Track tension on our carrier is set by an M16 screw that pushes a sliding 60 mm square steel tube rearward, with the rear wheel on it. The part wanted here stands on top of that tube and takes the screw's thrust.

The screw lies parallel to the tube, 27.75 mm above its top face and practically over its middle. A jam nut tightens against the rear of the part. The wheel can push back with 11 kN, twice the greatest pull of one track. There is 70 mm of free length along the tube. Mud covers everything, yet the thread must survive years of occasional adjustment. Two per machine, 60 a year.

Thrust above the tube tries to tip the part over: 11 kN × 27.75 mm = 305 N m at its foot. A block 36 mm wide and 20 mm long in the thrust direction has a section modulus of 2,400 mm³ there, so it sees 127 MPa. That suits S355, which also welds readily to the tube.

The 20 mm length gives the M16 screw ten turns of thread, more than a standard nut. Above the foot the sides run up to a round of 18 mm radius about the screw, leaving 10 mm of steel round the thread. The rear face is flat for the jam nut.

The profile is laser cut from 20 mm plate. The hole is drilled and tapped after welding, so heat cannot distort the thread, and the block is powder coated with the slider. The tapped hole is plugged for coating, as powder in the thread would jam the screw; the screw then goes in with grease, which keeps mud and rust off the bare thread.

The model, in CadQuery:

```python
"""Nut block.

The origin is on the screw's axis, in the rear face; y points up from the tube and z forward along it.
AXLE_Z, SLIDER_Z and TENSION_Z are heights of the axle, the tube's middle and the screw above the ground.
"""

import cadquery as cq

AXLE_Z = 230
SLIDER_TUBE = (60, 60, 4)
SHIM_T = 1.5
SLIDER_Z = AXLE_Z - SHIM_T / 2
TENSION_Z = 287
NUT_BLOCK_T = 20

foot = SLIDER_Z + SLIDER_TUBE[1] / 2 - TENSION_Z

result = (
    cq.Workplane("XY")
    .moveTo(-18, foot)
    .lineTo(18, foot)
    .lineTo(18, 0)
    .threePointArc((0, 18), (-18, 0))
    .close()
    .moveTo(0, 0)
    .circle(16 / 2)
    .extrude(NUT_BLOCK_T)
)
```
